A cam lever clamps a stack of gel plates in a buffer tank. This part carries the lever and spreads its push. Origin: middle of the foot, on the face that meets the plates; x forward.
- Press the rear plate along y = ±43 and near z = 4.5, where its seal runs.
- Lever pivot at x = -12, z = 38: two 6 mm stubs, 5 mm across a flat, from y = ±41 to ±44.8. They push forward with up to 200 N in all.
- The lever's arms stop against this part at x = -5, z = 89 to 96.
- Its cam reaches 37.5 mm back from the pivot and is 81.2 to 81.7 mm wide. In use the lever swings back 32°.
- The lever goes on by hand, swung 70° back, and must then stay on.
- On release the pivot moves back 3.5 mm; the foot must return more than the seals' 1.8 mm.
- Room: 101 mm wide, 48 mm deep behind the face.
- It stands on two risers in the tank, 2.3 mm wide, along y = ±43 from x = -43 forward, their tops at z = 0.
- Displace little buffer; 70 °C.
- 10,000 a year.

The push arrives at two stubs and must leave along a U. Two side panels, 3.4 mm thick at the root, stand almost in line with rails at y = ±43, so most of the load goes straight forward. Three tabs, backed by a cross rib, press the bottom run.

The front panel is 3 mm thick with an arched window 60 mm wide, which saves buffer space. Its back face is at x = -5, where the lever stops.

Each pivot hole is 6.3 mm, with a 5.3 mm slot open to the rear. The stub's flat passes the slot only when the lever is swung back, and the load bears on the closed front side. Two ledges, 1.6 mm proud, let the cam snap in and then keep it from swinging back that far. They take up only the last 9 mm, x = -34 to -43. With full-length ledges the lever couldn't go on by hand: with the stubs in their holes, 81.5 mm of cam would still sit between ledges 80 mm apart, and each side panel would have to give 0.8 mm only 7 mm behind the front panel. That would strain it by about 1.5 x 3.4 x 0.8 / 7² = 8%, and PC yields at about 6%. The short ledges lie behind the seated cam, which ends at x = -30. They reach full height at x = -35, 16 mm behind the cross rib, which stiffens the side panels as far as x = -19. There each panel gives 0.6 mm, a strain of about 1.5 x 3.4 x 0.6 / 16² = 1.2%. The cam passes the ledges twice: as the lever slides in, and as it swings up, when a ramp on each front end spreads the panels. Swung back again, it lands on them at about 40°.

The lower edges rise 1° toward the heel. The block therefore tips only 1° on release, and the foot returns 3.5 - 38 x tan 1° = 2.8 mm.

It is moulded in PC, with two slides for the holes. A fixed core, through a 3 x 4 mm opening in the front panel, shapes the front end of each ledge.

The model, in FreeCAD:

```python
"""Pressure block."""

import math

import FreeCAD as App
import Part
from FreeCAD import Vector

RIB_DRAFT = 1
SLIGHT_DRAFT = 0.6
SEAL_Y = 43  # the seal, the tank's risers and this part's rails all lie on this line
LEAD_IN = 1.2
STOPS = (-19, 0, 19)
BLOCK_H, BLOCK_HALF, RAIL_W, RAIL_OUT, PANEL_T, SIDE_Y, SIDE_T = 96, 50, 2.5, 2, 3, 41.5, 3.4
ARCH_HALF, ARCH_SILL, ARCH_SPRING, ARCH_TOP, TAB_H = 30, 14, 56, 72, 9
HEEL_L, HEEL_H, ROCK = 43, 18, 1  # it rocks only a little, so that its toe comes back with it
SILL_RIB_Z, SILL_RIB_L, SILL_RIB_T = 6, 14, 2.4  # backs the push tabs
LEDGE_Z, LEDGE_T, LEDGE_OUT = 14, 2.4, 1.6  # two ledges keep the cam from swinging back to the 70° at which the lever goes on
LEDGE_L = 9  # only at the heel, behind the seated cam, where the side panels can give
CORE_W, CORE_H = 3, 4  # openings in the front panel for the mould's cores that shape the ledges' front ends
PIVOT_BACK = 12
PIVOT_H = 38
STUB_D = 6
STUB_PLAY = 0.3
STUB_FLAT = 1


def drafted(y, z, width, height, reach, angle=RIB_DRAFT):
    """A rectangle centred at y, z on the panel's back, extruded backwards by reach, its sides leaning in by the angle."""
    lean = reach * math.tan(math.radians(angle))
    y0, y1 = y - width / 2, y + width / 2
    z0, z1 = z - height / 2, z + height / 2
    wedge = Part.makeWedge(y0, -back, z0, z0 + lean, y0 + lean,
                           y1, -back + reach, z1, z1 - lean, y1 - lean)
    return wedge.rotated(Vector(0, 0, 0), Vector(0, 0, 1), 90)


def keyhole():
    """The pivot's bore, and the slot that the stub's flat passes when the lever is swung far open."""
    r = (STUB_D + STUB_PLAY) / 2
    low = STUB_FLAT - r
    top = Vector(0, 0, r)
    corner = Vector(-math.sqrt(r**2 - low**2), 0, low)
    bore = Part.Arc(top, Vector(r, 0, 0), corner).toShape()
    slot = Part.makePolygon([corner, Vector(-PIVOT_BACK, 0, low), Vector(-PIVOT_BACK, 0, r), top])
    hole = Part.Face(Part.Wire([bore] + slot.Edges))
    return hole.extrude(Vector(0, BLOCK_HALF, 0))


toe, back, nose = -RAIL_OUT, -RAIL_OUT - PANEL_T, -PIVOT_BACK - STUB_D - 1

wall = drafted(SIDE_Y + SIDE_T / 2, BLOCK_H / 2, SIDE_T, BLOCK_H + 2, HEEL_L, SLIGHT_DRAFT)
ledge = drafted(SIDE_Y, LEDGE_Z, 2 * LEDGE_OUT, LEDGE_T, HEEL_L, SLIGHT_DRAFT)
corners = [(back, 0), (back, BLOCK_H - 4), (nose, PIVOT_H + 12), (nose, HEEL_H + 4), (-HEEL_L, HEEL_H), (-HEEL_L, 0), (back, 0)]
outline = Part.Face(Part.makePolygon([Vector(x, 0, z) for x, z in corners])).extrude(Vector(0, BLOCK_HALF, 0))
outline = outline.makeFillet(3, [
    e for e in outline.Edges
    if abs(e.CenterOfMass.y - BLOCK_HALF / 2) < 0.01 and e.CenterOfMass.x < back - 0.01 and e.CenterOfMass.z > 0.01
])
outline = outline.cut(keyhole().translated(Vector(-PIVOT_BACK, 0, PIVOT_H)))
side = wall.fuse(ledge).removeSplitter().common(outline)
side = side.makeChamfer(LEAD_IN, [
    e for e in side.Edges
    if e.CenterOfMass.x < -HEEL_L + 0.01 and e.CenterOfMass.y < SIDE_Y - LEDGE_OUT / 2
])

# front panel with its arched window
panel = Part.makeBox(PANEL_T, 2 * BLOCK_HALF, BLOCK_H, Vector(back, -BLOCK_HALF, 0))
panel = panel.makeFillet(2, [e for e in panel.Edges if e.Length < PANEL_T + 0.01])
left, right = Vector(back, -ARCH_HALF, ARCH_SPRING), Vector(back, ARCH_HALF, ARCH_SPRING)
arch = Part.Arc(left, Vector(back, 0, ARCH_TOP), right).toShape()
sill = Part.makePolygon([right, Vector(back, ARCH_HALF, ARCH_SILL), Vector(back, -ARCH_HALF, ARCH_SILL), left])
window = Part.Face(Part.Wire([arch] + sill.Edges)).extrude(Vector(PANEL_T, 0, 0))
window = window.makeFillet(4, [
    e for e in window.Edges
    if e.Length < PANEL_T + 0.01 and abs(e.CenterOfMass.z - ARCH_SILL) < 0.01
])
panel = panel.cut(window)

# two rails and three push tabs
profile = [(toe, 1), (0, 1), (0, BLOCK_H - 1 - LEAD_IN), (-LEAD_IN, BLOCK_H - 1), (toe, BLOCK_H - 1), (toe, 1)]
rail = Part.Face(Part.makePolygon([Vector(x, SEAL_Y - RAIL_W / 2, z) for x, z in profile])).extrude(Vector(0, RAIL_W, 0))
rails = [rail, rail.mirror(Vector(0, 0, 0), Vector(0, 1, 0))]
tabs = [Part.makeBox(RAIL_OUT, RAIL_W, TAB_H, Vector(toe, y - RAIL_W / 2, 1)) for y in STOPS]
rib = drafted(0, SILL_RIB_Z, 2 * SIDE_Y + SIDE_T, SILL_RIB_T, SILL_RIB_L)

# side panels, their lower edges tapered so that the block rocks on its toe
sides = [side, side.mirror(Vector(0, 0, 0), Vector(0, 1, 0))]
block = panel.multiFuse(rails + tabs + [rib] + sides).removeSplitter()

# the mould's cores draw forward through the front panel; each leaves a ramp on its ledge's front end, and a low strip ahead of it for draft
start, inner = LEDGE_L - HEEL_L, SIDE_Y - CORE_W
outer = SIDE_Y + start * math.tan(math.radians(SLIGHT_DRAFT))
plan = [(0, inner), (0, SIDE_Y), (start, outer), (start + inner - outer, inner), (0, inner)]
core = Part.Face(Part.makePolygon([Vector(x, y, LEDGE_Z - CORE_H / 2) for x, y in plan])).extrude(Vector(0, 0, CORE_H))
block = block.cut(core).cut(core.mirror(Vector(0, 0, 0), Vector(0, 1, 0)))
run = BLOCK_H / 2
rise = run * math.tan(math.radians(ROCK))
taper = Part.Face(Part.makePolygon([
    Vector(toe - run, -BLOCK_HALF - 1, rise),
    Vector(toe + run, -BLOCK_HALF - 1, -rise),
    Vector(toe - run, -BLOCK_HALF - 1, -rise),
    Vector(toe - run, -BLOCK_HALF - 1, rise),
])).extrude(Vector(0, 2 * BLOCK_HALF + 2, 0))

result = block.cut(taper)
Part.show(result)
```
